The wheel turns a lift's strap drum, an aluminium tube of 40 mm outside diameter with an 8 mm wall. It meshes with a 27-tooth pinion of module 2, 20 degree pressure angle and 10 mm face, on a shaft 62 mm away. One face of the wheel backs a loose strap disc; a 6 mm cross hole in the drum lies 17 mm behind that face. The drum needs 10.4 N m in use and can receive 17. The housing floor is 39.8 mm below the axis, and the motor's bracket comes to 30 mm from the axis beyond the teeth. It runs dry and slowly indoors, and 1,000 are made a year.

With 62 mm between centres, the wheel gets 35 teeth. Its tip diameter is 74 mm, so it clears the floor by 2.8 mm. I choose C45, turned, hobbed and blackened, with bore and blank cut in one chucking so that the teeth run true to the drum.

The bore is 40.2 mm, to slide along the tube. A spring pin through wheel and drum carries the torque and also fixes the wheel along the tube, which a key wouldn't. A hub 14 mm long holds it, with the 6 mm hole at the hub's middle, 17 mm from the flat face. At 17 N m the pin takes 17/0.04 = 425 N at each side, small for 6 mm of spring steel.

The hub is 52 mm across. This gives 5.9 mm of metal around the drum and stays 4 mm clear of the motor's bracket.

The model, in CadQuery:

```python
"""Wheel."""

from math import acos, cos, degrees, radians, sin, tan
import cadquery as cq

SIDES = (-1, 1)
DRUM_D = 40
BORE_PLAY = 0.2
MODULE = 2
WHEEL_TEETH = 35
FACE = 10
BACKLASH = 0.2
WHEEL_HUB = (52, 14)
DRIVE_PIN = (6, 50)
DRIVE_PIN_Z = FACE + WHEEL_HUB[1] / 2
CHAMFER = 0.5


def polar(r, angle):
    return r * cos(radians(angle)), r * sin(radians(angle))


def make_gear(teeth, hub, bore):
    """A 20 degree involute spur gear with a tooth on +x; the hub points to +z."""
    pitch = MODULE * teeth / 2
    base, tip, root = pitch * cos(radians(20)), pitch + MODULE, pitch - 1.25 * MODULE

    def half(r):
        """Half a tooth's angle at that radius."""
        roll = [tan(a) - a for a in (acos(base / pitch), acos(min(base / r, 1)))]
        return 90 / teeth + degrees(roll[0] - roll[1] - BACKLASH / 2 / pitch)

    profile = cq.Workplane("XY").moveTo(*polar(root, -half(root)))
    for at in [360 * k / teeth for k in range(teeth)]:
        left, right = ([polar(r, at + i * half(r)) for r in (root, pitch - MODULE, pitch, tip)] for i in SIDES)
        profile = (
            profile.lineTo(*left[1])
            .threePointArc(left[2], left[3])
            .threePointArc(polar(tip, at), right[3])
            .threePointArc(right[2], right[1])
            .lineTo(*right[0])
            .threePointArc(polar(root, at + 180 / teeth), polar(root, at + 360 / teeth - half(root)))
        )

    return (
        profile.close()
        .extrude(FACE)
        .union(cq.Workplane("XY").circle(hub[0] / 2).extrude(FACE + hub[1]))
        .cut(cq.Workplane("XY").circle(bore / 2).extrude(FACE + hub[1]))
        .faces(">Z")
        .edges()
        .chamfer(CHAMFER)
    )


pin_hole = (
    cq.Workplane("YZ")
    .center(0, DRIVE_PIN_Z)
    .circle(DRIVE_PIN[0] / 2)
    .extrude(WHEEL_HUB[0], both=True)
)
wheel = make_gear(WHEEL_TEETH, WHEEL_HUB, DRUM_D + BORE_PLAY).cut(pin_hole)

result = wheel
```
